We need the root wheel of a robot's swinging front track, two a year. It drives an HTD 14M belt, 85 wide, with 48 teeth; the belt's middle is 46 mm from the wheel's inboard face, our datum. It slides on a 78 mm hub with lands at 0 to 18.5 and 44.5 to 60.5. Six M6 rods on a 104 circle clamp it between a spacer at 0 and washers at 75.5.

The inboard belt flange is a separate ring: 220 outside, 174 bore, 3 thick, lying at 0 to 3. It takes twelve 2.9 mm tapping screws on a 186 circle, the first 15° from a rod. A swinging plate passes at 100.5.

Off a kerb the rim may take 4.5 kN, by estimate. Expect mud, grit and rain.

Forty-eight belt grooves, bosses and thin spokes in one piece, twice a year: that suits powder printing in PA12, which needs no tool and no draft.

The landing decides the shape. The rim keeps 5 mm under the grooves. From each rod's boss a spoke forks into two 3 mm prongs, so twelve prongs back the rim, one at every fourth groove. I estimate 8 MPa for each kN, so 36 MPa on landing, which must be tested.

The clamping force shouldn't pass through the rim. Six pads reach through the flange ring's bore to the spacer, and the bosses run straight on to the washers at 75.5. A tube of 78.4 bore joins them round the hub.

The outboard flange, 220 across, is printed on. For the ring, twelve bosses 12 deep take the tapping screws. The belt gets 0.5 of play on each side, and the wheel ends at 92, clear of the plate.

CAD program (CadQuery, mm):

```python
"""Flipper wheel."""

import math
import cadquery as cq

CLEAR = {3: 3.4, 4: 4.5, 5: 5.5, 6: 6.6, 8: 9}  # clearance holes
BELT_PITCH = 14
BELT_LAND = 1.4
BELT_TOOTH = 6
BELT_TOOTH_W = 9.2
WHEEL_TEETH = 48
FLIPPER_W = 85
FLIPPER_X = 305.5
BELT_PLAY, FLANGE_T, FLANGE_R, SPOKE_T = 0.5, 3, 110, 3
RIM_IN = 94
SPOKE_FORK = 15
WHEEL_R = WHEEL_TEETH * BELT_PITCH / 2 / math.pi
HUB_D = 78
RODS = 6
ROD_CIRCLE = 104
ROD_SEAT_X = 335
ROD_BOSS = 14
ROOT_IN = FLIPPER_X - FLIPPER_W / 2 - BELT_PLAY - FLANGE_T
RING_SCREWS = 12
RING_CIRCLE = 186
SIDES = (1, -1)


def belt_tooth(start, width, play=0):
    """A tooth of the belt, or with play its groove; x points outward from the pitch line."""
    half, tip = BELT_TOOTH_W / 2 + play, -BELT_LAND - BELT_TOOTH - play
    return (
        cq.Workplane("XY", origin=(0, 0, start))
        .moveTo(-BELT_LAND + 1, half + 0.2)
        .lineTo(tip + 3, half - 0.8)
        .threePointArc((tip, 0), (tip + 3, 0.8 - half))
        .lineTo(-BELT_LAND + 1, -half - 0.2)
        .close()
        .extrude(width)
    )


def toothed_rim(radius, teeth, inside, start, width):
    groove = belt_tooth(start, width, 0.4).val()
    grooves = (
        cq.Workplane("XY")
        .polarArray(radius, 0, 360, teeth)
        .eachpoint(lambda loc: groove.moved(loc), True)
    )
    return (
        cq.Workplane("XY", origin=(0, 0, start))
        .circle(radius - BELT_LAND)
        .circle(inside)
        .extrude(width)
        .cut(grooves)
    )


def spokes(start, height):
    """A tube on the front hub, with bosses for the tie rods; from each boss a forked spoke runs to the rim."""
    root = ROD_CIRCLE / 2
    arm = (
        cq.Workplane("XY", origin=(root / 2, 0, start))
        .rect(root, 2 * SPOKE_T)
        .extrude(height)
    )
    for side in SIDES:
        angle = math.radians(side * SPOKE_FORK)
        x = (RIM_IN + 1.5) * math.cos(angle) - root
        y = (RIM_IN + 1.5) * math.sin(angle)
        length = math.hypot(x, y)
        prong = (
            cq.Workplane("XY", origin=(root, 0, start))
            .transformed(rotate=(0, 0, math.degrees(math.atan2(y, x))))
            .center(length / 2, 0)
            .rect(length, SPOKE_T)
            .extrude(height)
        )
        arm = arm.union(prong)
    # the bosses start at z = 0, as pads that pass the ring and meet the spacer
    boss = cq.Workplane("XY", origin=(root, 0, 0)).circle(ROD_BOSS / 2).extrude(start + height)
    arm = arm.union(boss)

    star = cq.Workplane("XY", origin=(0, 0, start)).circle(HUB_D / 2 + SPOKE_T).extrude(height)
    for k in range(RODS):
        star = star.union(arm.rotate((0, 0, 0), (0, 0, 1), k * 360 / RODS))

    bore = cq.Workplane("XY").circle(HUB_D / 2 + 0.2).extrude(start + height)
    rod_holes = (
        cq.Workplane("XY")
        .polarArray(root, 0, 360, RODS)
        .circle(CLEAR[6] / 2)
        .extrude(start + height)
    )
    return star.cut(bore).cut(rod_holes)


def ring_cylinders(d, height, start):
    return (
        cq.Workplane("XY", origin=(0, 0, start))
        .polarArray(RING_CIRCLE / 2, 15, 360, RING_SCREWS)
        .circle(d / 2)
        .extrude(height)
    )


def wheel_flange(start, inside=RIM_IN):
    return (
        cq.Workplane("XY", origin=(0, 0, start))
        .circle(FLANGE_R)
        .circle(inside)
        .extrude(FLANGE_T)
        .edges("%CIRCLE")
        .chamfer(1)
    )


def make_flipper_wheel():
    width = FLIPPER_W + 2 * BELT_PLAY
    return (
        toothed_rim(WHEEL_R, WHEEL_TEETH, RIM_IN, FLANGE_T, width)
        .union(wheel_flange(FLANGE_T + width))
        .union(spokes(FLANGE_T, ROD_SEAT_X - ROOT_IN - FLANGE_T))
        .union(ring_cylinders(9, 12, FLANGE_T))
        .cut(ring_cylinders(2.3, 9, FLANGE_T))
    )


result = make_flipper_wheel()
```
